Four standard servos stand in a cross round the axis of an underwater vehicle's drive core, outputs facing out. Two identical plates hold them, one at each end of the cases; design that plate. At 20 cores a year we need 40.

Use the core's axis and, on the aft plate, the face that the servos' noses stop against. The cases are 20 mm wide and reach 40.4 mm forward from that face. Their mounting ears lie with undersides 37.2 mm from the axis and reach 7.05 mm past that face. Each ear has two 4.4 mm holes, 10 mm apart, 4.55 mm past it. The forward ears' holes lie 49.5 mm further forward, and the forward plate faces the same way.

Four posts with M4 threads join the plates, on a 64 mm circle at 45°, 135°, 225° and 310° from the upper servo, anticlockwise seen from aft. A 4.76 mm aluminium carrier plate is clamped between the posts and the aft plate's stop face. Servo leads and other wires run along the core's middle, within 50 mm diameter.

Each servo stalls at 2 N m. Dry air; the plate must also conduct heat to the posts.

The servos need four flat seats at right angles, a true stop face and a way through for wires. A flat plate gives all three. It is laser-cut from 7.94 mm 6061-T6, which supports the aft ears over their full 7.05 mm and conducts heat to the posts.

Its outline is a 74.4 mm square, so the ears lie directly on the straight sides. The corners are cut back to 38 mm from the axis. A 52 mm bore passes the wires and leaves 11.2 mm behind each side. That is enough for blind M4 threads, 7 mm deep, tapped into the plate's edges.

The laser cannot make those holes, so they are drilled in a jig that locates on the stop face. Their 4.55 mm from that face suits both ends of the servos, and one part serves twice.

The four post holes are 4.5 mm. The one at 310° lets the core go together in one way only.

CAD program (OpenSCAD, mm):

```openscad
// Servo holder.

$fn = 96;

PITCH = [[2, 0.4], [2.5, 0.45], [3, 0.5], [4, 0.7], [5, 0.8], [10, 1]];
CLEARANCE = [[2, 2.4], [2.5, 2.9], [3, 3.4], [4, 4.5], [5, 5.5]];
DIAGONALS = [for (k = [0:3]) 45 + 90 * k];
FIN_X = 265;
FIN_ANGLES = [for (k = [0:3]) 90 * k];  // upper, port, lower, starboard
MODULE = 1;
PINION_TEETH = 28;
GEAR_TEETH = 42;
GEAR_CENTRES = MODULE * (PINION_TEETH + GEAR_TEETH) / 2;
SERVO_L = 40.4;
SERVO_W = 20;
SERVO_NOSE = 10.1;
SERVO_DOWN = 26.7;
SERVO_HOLE_PITCH = [49.5, 10];
SERVO_MID = SERVO_NOSE - SERVO_L / 2;
SERVO_HOLES = [for (i = [-1, 1], j = [-1, 1])
    [SERVO_MID + i * SERVO_HOLE_PITCH[0] / 2, j * SERVO_HOLE_PITCH[1] / 2]];
SERVO_Z = SERVO_W / 2 + 0.5 + SERVO_DOWN;  // the four floors just clear each other
SERVO_X = FIN_X - GEAR_CENTRES;
CONE_STEP_X = SERVO_X + SERVO_NOSE;
HOLDER_T = 7.94;
HOLDER_CORNER_R = 38;
HOLDER_BORE_R = 26;
HOLDER_THREAD = 7;
HOLDER_HOLE_Z = SERVO_X + SERVO_HOLES[3][0] - CONE_STEP_X;
POST_R = 32;
POST_ANGLES = [DIAGONALS[0], DIAGONALS[1], DIAGONALS[2], DIAGONALS[3] - 5];  // the last is 5 degrees off its diagonal, so that the core goes together in one way only
eps = 0.1;


// Depth of the tap drill's full diameter under a blind thread.
function drilled_depth(size, thread) = thread + 1.6 * lookup(size, PITCH);

module tapped(size, thread) {
    core = (size - lookup(size, PITCH)) / 2;
    deep = drilled_depth(size, thread);
    rotate_extrude()
        polygon([
            [0, eps], [size / 2, eps], [size / 2, -thread], [core, -thread],
            [core, -deep], [0, -deep - core * tan(31)]
        ]);
}

module bored(d, depth) {
    translate([0, 0, -depth - eps])
        cylinder(d = d, h = depth + 2 * eps);
}

module holder_holes() {
    for (a = FIN_ANGLES, i = [0, 1])
        rotate([0, 0, a])
            translate([SERVO_Z, SERVO_HOLES[i][1], HOLDER_HOLE_Z])
                rotate([0, 90, 0])
                    tapped(4, HOLDER_THREAD);
}

// The servos' ears lie on its four straight sides, and their leads pass through its bore.
module holder_outline() {
    difference() {
        intersection() {
            square(2 * SERVO_Z, center = true);
            rotate(45) square(2 * HOLDER_CORNER_R, center = true);
        }
        circle(HOLDER_BORE_R, $fn = 192);
    }
}

module holder() {
    difference() {
        linear_extrude(HOLDER_T) holder_outline();
        for (a = POST_ANGLES)
            rotate([0, 0, a])
                translate([POST_R, 0, HOLDER_T])
                    bored(lookup(4, CLEARANCE), HOLDER_T);
        holder_holes();
    }
}

holder();
```
